Two battery sockets on each side of a drone are clamped between a fixed half and this loose half. The sockets lie one above the other, 18 mm apart, and each has a round neck 12 mm across and 10.3 mm long between two flanges 13.6 mm wide. Midway between them, and midway along the necks, the fixed half has a pilot hole for a 2.9 mm tapping screw. The crew pulls and pushes the plugs by hand, for which 100 N on a socket is allowed, shared by both halves. The sockets carry 44 V and up to 103 A, outdoors, and must come out for replacement. The yearly need is 120.

Next to live battery contacts I want an insulator, and PA12 from the powder printer gives the two half-round seats without a tool.

The cap is 10 mm long, so it drops between each neck's flanges with 0.3 mm to spare. The flanges take the push and pull: 50 N on half a ring, about 16 mm², is 3 MPa. The clamp therefore doesn't rely on friction.

Each seat is a half ring with a 2 mm wall. A web 6 mm thick joins them and takes the single screw, through a 3.4 mm hole midway, so both sockets are drawn in equally. The cap's face stops 0.4 mm short of the necks' centre line. That leaves a gap to the other half, so the screw presses on the sockets and not on the faces.

CAD program (CadQuery, mm):

```python
"""Socket cap. One screw draws it onto both battery sockets."""

import math
import cadquery as cq

CLEAR = {2: 2.4, 2.5: 2.9, 3: 3.4, 4: 4.5, 5: 5.5}  # clearance holes
BLOCK_R = 103
BLOCK_FOOT = (5, 22.5)
HANGER_X = (BLOCK_R + BLOCK_FOOT[0] + BLOCK_FOOT[1]) / math.sqrt(2)
PLUG_X = 72
PLUG_Z = (399, 381)
SOCKET_NECK, SADDLE_L, SADDLE_GAP, SOCKET_CAP_T = 12, 10, 0.8, 6


def slab(x, y, z):
    """A block between two limits on each axis."""
    return cq.Workplane("XY", origin=(x[0], y[0], z[0])).box(
        x[1] - x[0], y[1] - y[0], z[1] - z[0], centered=False
    )


SADDLE_Z = sum(PLUG_Z) / 2
PLUG_REACH = HANGER_X - PLUG_X - 3


def saddles(low, high):
    """Two seats for the battery sockets and the web between them, from x = low to high; the origin lies between the sockets, at their flanges."""
    heights = [z - SADDLE_Z for z in PLUG_Z]
    sockets = cq.Workplane("XZ").pushPoints([(0, z) for z in heights])
    return (
        sockets.circle(SOCKET_NECK / 2 + 2)
        .extrude(SADDLE_L)
        .union(slab((-SADDLE_GAP / 2 - SOCKET_CAP_T, PLUG_REACH), (-SADDLE_L, 0), (heights[1] + 4, heights[0] - 4)))
        .intersect(slab((low, high), (-SADDLE_L, 0), (-20, 20)))
        .cut(
            cq.Workplane("XZ")
            .pushPoints([(0, z) for z in heights])
            .circle(SOCKET_NECK / 2)
            .extrude(SADDLE_L)
        )
    )


screw_hole = (
    cq.Workplane("YZ", origin=(0, -SADDLE_L / 2, 0))
    .circle(CLEAR[3] / 2)
    .extrude(-(SOCKET_CAP_T + 1))
)

result = saddles(-20, -SADDLE_GAP / 2).cut(screw_hole)
```
